One part closes the rear of ten nitrogen-dried bays, five columns by two rows. Origin: the tank's centre, seen from the front.

- Bay centres: x = 0, ±420, ±840; y = -347 and +313. Height to close: 1,340.7 mm. Side skins leave ±1,053.7 mm.
- Partition tabs, 20 × 1.21 mm, upright: x = ±210, ±630, ±1,050; y = ±200, ±600. Deck tabs, level: 150 mm either side of each column, y = -9.7.
- From each bay's centre: M40 relief valve at (-60, -270), M16 probe at (-140, -250).
- M12 cable glands: 185 mm right of each column, y = -25.3 and +654.1.
- Behind each bay, centred 170 mm to the right, an upright gas channel, 396 × 30 mm at the sheet and 3 mm deep, narrowing to 24 mm, is welded on. It brings up to 100 L/min, to be spread over the bay's height.

Bay pressure reaches 140 Pa. 60 a year.

The sheet has to locate the walls, seal the bays and spread the gas. It is 1.21 mm 304, laser cut flat in one piece, so every hole and slot keeps its place across all ten bays.

The outline is 2,106 × 1,340.7 mm. It passes the outer partitions' centres by 3 mm, which leaves a closed edge of 2.3 mm beside the outer slots. Slots are 20.5 × 1.46 mm: the tabs enter with 0.25 mm to spare in thickness and are then welded.

Each bay gets a column of eight 3 mm jets at 48 mm pitch. They span 336 mm, inside the 396 mm channel. Together they open 57 mm², less than the channel's 81 mm² section, so the jets hold back more than the channel does and the flow divides fairly evenly. At 100 L/min the gas leaves at about 29 m/s.

Holes for the valve, probe and gland are 0.4 mm over their threads. Their nuts and flanges cover that gap.

CAD program (FreeCAD, mm):

```python
"""Inner back."""

import FreeCAD as App
import Part
from FreeCAD import Vector

T = 1.21
TUBE = 25.4
HALF = TUBE / 2
PITCH = 420
HEIGHT = 1700
COLUMNS = [PITCH * i for i in range(-2, 3)]
POSTS = [PITCH * (i - 2.5) for i in range(6)]
END_X = POSTS[-1]
MID_Z = 320
TOP_Z = HEIGHT - T - HALF
MULLION_L = TOP_Z - MID_Z - TUBE
SILL_Z = MID_Z + HALF
ROWS = [656, 1316]  # window centres
BAYS = [(x, z) for z in ROWS for x in COLUMNS]
TANK_W, TANK_Z = 2 * END_X + 6, (MID_Z + TOP_Z) / 2
BAY_FLOOR = SILL_Z + T - ROWS[0]  # this and the places in a bay are taken from the window's centre
TAB_SLOT = (20.5, T + 0.25)
WALL_TABS = (-600, -200, 200, 600)
DECK_TABS = (-150, 150)
INLET_AT, RELIEF_AT, PROBE_AT = (170, 160), (-60, -270), (-140, -250)  # the inlet is in the gas channel behind; the jets take its x
CEILINGS = [(x, z - T) for z in (ROWS[1] + BAY_FLOOR, TOP_Z - HALF) for x in COLUMNS]
LEAD_AT = (185, -15)  # from the ceiling: the lamp's lead runs above the window's sight
JET_D, JET_PITCH, JET_COUNT = 3, 48, 8
RELIEF_D = 40
PROBE_D = 16
GLAND_D = 12


def slot(x, y, width, height):
    return Part.makeBox(width, height, T + 2, Vector(x - width / 2, y - height / 2, -T - 1))


def hole(x, y, d):
    return Part.makeCylinder(d / 2, T + 2, Vector(x, y, -T - 1))


def tab_slots():
    length, width = TAB_SLOT
    slots = [slot(x, z, width, length) for x in POSTS for z in WALL_TABS]
    deck_y = ROWS[1] + BAY_FLOOR - T / 2 - TANK_Z
    slots += [slot(x + dx, deck_y, length, width) for x in COLUMNS for dx in DECK_TABS]
    return slots


def shifted(at, places):
    return [(at[0] + x, at[1] + y) for x, y in places]


back = Part.makeBox(TANK_W, MULLION_L, T, Vector(-TANK_W / 2, -MULLION_L / 2, -T))

cutters = []
for (dx, dz), d in ((RELIEF_AT, RELIEF_D + 0.4), (PROBE_AT, PROBE_D + 0.4)):
    cutters += [hole(x + dx, z + dz - TANK_Z, d) for x, z in BAYS]
for x, z in BAYS:
    for i in range(JET_COUNT):
        cutters.append(hole(x + INLET_AT[0], z - TANK_Z + (i - (JET_COUNT - 1) / 2) * JET_PITCH, JET_D))
for x, y in shifted(LEAD_AT, [(x, z - TANK_Z) for x, z in CEILINGS]):
    cutters.append(hole(x, y, GLAND_D + 0.4))
cutters += tab_slots()

result = back.cut(cutters)
Part.show(result)
```
